We need the outer body of a square window robot, 60,000 a year. Measure from the robot's centre, with the glass at z=0, in millimetres.

It stands on a floor plate 212.4 square with 8 mm corners, at z=17, and is screwed to it from below at z=48: (±93,62), (93,−62), (±61,58), (−61,−58), (61,−72), the last beyond the fan's exhaust duct. Suction pulls the floor toward the glass with 82 N. Belt units inside reach x=±100.3 up to z=39, and their gearboxes, at x=±58 to ±79, reach z=54.

On top it carries a round dish and trim ring, 180 across, foot at z=59, with six screws from below on a radius of 83. The handle on the dish is pushed with 150 N.

Front and rear walls each take a spray panel 104 wide, from the floor up to z=46.5. A lead and a safety rope enter from above through 9.5 mm rubber bushes at (−73.4,−82.7) and (−89.3,−82.7). The rope's eye sits at (−93,−62), z=40, and jerks with 600 N toward −y. There the floor has a socket for the end of an 8 mm post, from z=35 to 38, with an eighth screw from below. The lead's clamp hangs inside the body at z=44, on two screws at (−79,−67) and (−66,−67). Splashing water is normal. Avoid side actions in the tool.

The rope decides the inside and the dish the outside. ABS, injection moulded with 2 mm walls, suits a splashed household body at this volume.

From 212.4 mm at the floor the walls lean in to 210.4 at z=50, which gives them draft. Shoulders then blend to a round crest of 183 mm at z=70, just outside the trim ring. A 2 mm ledge at z=57 to 59 carries the dish and its six screws.

The rope's eye goes round an 8 mm post that reaches down to z=35. Cored for a screw, it has 46 mm² of section, so a jerk shears it on both sides of the eye with 600 / (2 x 46) = 6.5 MPa. Over the 4.6 mm between the floor's socket and the webs the jerk also bends it, with 600 x 4.6 / 4 / 50 = 14 MPa, about a third of the 40 MPa at which ABS yields. Webs of 1.6 mm lead the load to the wall, the shoulder and the tube of the rope's bush.

The openings for the spray panels run out through the lower edge, so the core forms them without a slide. Bosses of 6 mm reach down to the floor's screws.

The model, in CadQuery:

```python
"""Shell."""

from math import atan2, cos, degrees, hypot, pi, radians, sin, sqrt, tan
import cadquery as cq

WALL = 2
DRAFT = 1
FINE_DRAFT = 0.6  # ribs, bosses and bores
CORE_DRAFT = 0.55  # long core pins
BOSS = 6
PILOT = 2.3
CLEAR = 3.2
FLOOR_TOP = 17
EAVES_Z = 50
CREST_Z = 70
BODY, BODY_R = 212.4, 8
EAVES, EAVES_R = 210.4, 12
CREST_R = 91.4
RING_R = 90
RING_PLAY = 0.45
LEDGE_Z, LEDGE_R = 57, 78.5
RING_Z = LEDGE_Z + WALL
DISH_SCREWS = [(83 * cos(radians(a)), 83 * sin(radians(a))) for a in range(0, 360, 60)]
GROMMET_D = 9.5
GROMMET_TUBE = 12.5
ROPE_GROMMET, LEAD_GROMMET = (-89.3, -82.7, 50.2), (-73.4, -82.7, 54.7)
ROPE_POST = (-93, -62)
OUTER_TOWERS = [(-93, 62), (93, -62), (93, 62)]
INNER_X, INNER_Y = 61, 58  # these towers hang the floor on the shell against the suction
DUCT_TOWER, DUCT_TOWER_CORE = (INNER_X, -72), 65.5  # beyond the exhaust duct; its boss is cored up to the shoulder, which would sink
PLAIN_TOWERS = OUTER_TOWERS + [(-INNER_X, -INNER_Y), (-INNER_X, INNER_Y), (INNER_X, INNER_Y)]
TOWERS = PLAIN_TOWERS + [DUCT_TOWER]
TOWER_TOP = 48
ROPE_POST_D = 8
ROPE_POST_Z = 35
ROPE_WEB_Z = 42.6
ROPE_WEB = 1.6
NOZZLE_Y = 101.3
NOZZLE_Z = 34.3
NOZZLE_TILT = 10
RECESS_W, RECESS_H, RECESS_R = 100, 20.8, 9
NOZZLES = cq.Plane(
    origin=(0, NOZZLE_Y, NOZZLE_Z),
    xDir=(-1, 0, 0),
    normal=(0, cos(radians(NOZZLE_TILT)), -sin(radians(NOZZLE_TILT))),
)
CLAMP_AT = (-72.5, -67)
CLAMP_Z = 44
CLAMP_SCREWS, CLAMP_CORES = [(CLAMP_AT[0] + x, CLAMP_AT[1]) for x in (-6.5, 6.5)], (61, 65.5)  # cored up to the wall, which would sink


def rounded(side, radius, z):
    """The wire of a rounded square at height z."""
    a, b = side / 2, side / 2 - radius
    m = b + radius * sqrt(0.5)
    return (
        cq.Workplane("XY", origin=(0, 0, z))
        .moveTo(a, b)
        .threePointArc((m, m), (b, a))
        .lineTo(-b, a)
        .threePointArc((-m, m), (-a, b))
        .lineTo(-a, -b)
        .threePointArc((-m, -m), (-b, -a))
        .lineTo(b, -a)
        .threePointArc((m, -m), (a, -b))
        .close()
        .val()
    )


def bar(start, end, width, z0, z1, angle):
    """An upright web between two points, widening by the draft angle from z0 to z1."""
    (x0, y0), (x1, y1) = start[:2], end[:2]
    length, height = hypot(x1 - x0, y1 - y0), z1 - z0
    grow = height * tan(radians(angle))
    along = atan2(y1 - y0, x1 - x0)
    plane = cq.Plane(
        origin=((x0 + x1) / 2, (y0 + y1) / 2, z1),
        xDir=(cos(along), sin(along), 0),
        normal=(-sin(along), cos(along), 0),
    )
    return cq.Workplane(plane).wedge(
        length + 2 * grow, height, width + 2 * grow,
        grow, grow, length + grow, width + grow,
        centered=(True, False, True),
    )


def discs(d, spots, z0, z1, angle=0):
    """Round pins from z0 to z1, narrowing by the draft angle on their way."""
    height = z1 - z0
    if not angle:
        return cq.Workplane("XY", origin=(0, 0, z0)).pushPoints(spots).circle(d / 2).extrude(height)
    end = d / 2 - height * tan(radians(angle))
    return cq.Workplane("XY").newObject(
        [cq.Solid.makeCone(d / 2, end, height, cq.Vector(x, y, z0)) for x, y in spots]
    )


def polar(radius, angle):
    return radius * cos(radians(angle)), radius * sin(radians(angle))


def shell_form(inset=0):
    """Walls, and shoulders that blend from the square eaves to the round crest."""
    eaves_z, side, corner = EAVES_Z - 0.6 * inset, EAVES - 2 * inset, EAVES_R - inset
    bend = 45 * (pi * corner / 2) / (side - 2 * corner + pi * corner / 2)
    radius = CREST_R - 0.6 * inset
    crest = cq.Workplane("XY", origin=(0, 0, CREST_Z - 0.85 * inset)).moveTo(*polar(radius, 45 - bend))
    for a in (45, 135, 225, 315):
        crest = crest.threePointArc(polar(radius, a), polar(radius, a + bend))
        crest = crest.threePointArc(polar(radius, a + 45), polar(radius, a + 90 - bend))
    foot = rounded(BODY - 2 * inset, BODY_R - inset, FLOOR_TOP)
    eaves = rounded(side, corner, eaves_z)
    form = cq.Workplane(obj=cq.Solid.makeLoft([foot, eaves, crest.close().val()], True))
    if not inset:
        form = form.edges().filter(lambda e: abs(e.Center().z - eaves_z) < 0.01).fillet(3)
    return form


def bezel_notch(grow=0.1, reach=15):
    """Seen along the nozzles: round shoulders, and a skirt that reaches the floor plate."""
    x, y, r = RECESS_W / 2 + WALL + grow, RECESS_H / 2 + WALL + grow, RECESS_R + WALL + grow
    bend = r * (1 - sqrt(0.5))
    return (
        cq.Workplane(NOZZLES)
        .workplane(offset=-3)
        .moveTo(x + 0.5, -22)
        .lineTo(x, y - r)
        .threePointArc((x - bend, y - bend), (x - r, y))
        .lineTo(r - x, y)
        .threePointArc((bend - x, y - bend), (-x, y - r))
        .lineTo(-x - 0.5, -22)
        .close()
        .extrude(reach + 3)
    )


room = (
    shell_form(WALL)
    .cut(discs(2 * (RING_R + RING_PLAY + WALL), [(0, 0)], LEDGE_Z, CREST_Z, -DRAFT))
    .cut(discs(BOSS, TOWERS, TOWER_TOP, CREST_Z, -FINE_DRAFT))
)
# Rope post; its webs lead the load to the wall, the shoulder and the grommet's tube
x, y = ROPE_POST
room = (
    room.cut(discs(ROPE_POST_D, [ROPE_POST], ROPE_POST_Z, CREST_Z, -FINE_DRAFT))
    .cut(bar((-BODY / 2, y), (x + 8, y), ROPE_WEB, ROPE_WEB_Z, CREST_Z, FINE_DRAFT))
    .cut(bar((x, y), (x, y + 14), ROPE_WEB, ROPE_WEB_Z, CREST_Z, FINE_DRAFT))
    .cut(bar(ROPE_POST, ROPE_GROMMET, ROPE_WEB, ROPE_GROMMET[2], CREST_Z, FINE_DRAFT))
)
for x, y, z in (ROPE_GROMMET, LEAD_GROMMET):
    room = room.cut(discs(GROMMET_TUBE, [(x, y)], z, CREST_Z, -DRAFT))
# Saddle of the cord clamp
room = room.cut(discs(BOSS, CLAMP_SCREWS, CLAMP_Z, CREST_Z, -FINE_DRAFT)).cut(
    bar(*CLAMP_SCREWS, 1.5, CLAMP_Z, CREST_Z, FINE_DRAFT)
)

shell = (
    shell_form()
    .cut(room)
    .cut(discs(2 * (RING_R + RING_PLAY), [(0, 0)], RING_Z, CREST_Z + 1, -FINE_DRAFT))
    .cut(discs(2 * LEDGE_R, [(0, 0)], LEDGE_Z, RING_Z))
    .cut(discs(CLEAR, DISH_SCREWS, LEDGE_Z, RING_Z))
    .cut(discs(PILOT, PLAIN_TOWERS, TOWER_TOP, TOWER_TOP + 8.1))
    .cut(discs(PILOT, [DUCT_TOWER], TOWER_TOP, DUCT_TOWER_CORE, CORE_DRAFT))
    .cut(discs(PILOT, [ROPE_POST], ROPE_POST_Z, TOWER_TOP + 8.1, CORE_DRAFT))
)
for screw, top in zip(CLAMP_SCREWS, CLAMP_CORES):
    shell = shell.cut(discs(PILOT, [screw], CLAMP_Z, top, CORE_DRAFT))
for x, y, z in (ROPE_GROMMET, LEAD_GROMMET):
    shell = shell.cut(discs(GROMMET_D, [(x, y)], z, CREST_Z, -FINE_DRAFT))
notch = bezel_notch()
shell = shell.cut(notch).cut(notch.rotate((0, 0, 0), (0, 0, 1), 180))

result = shell
```
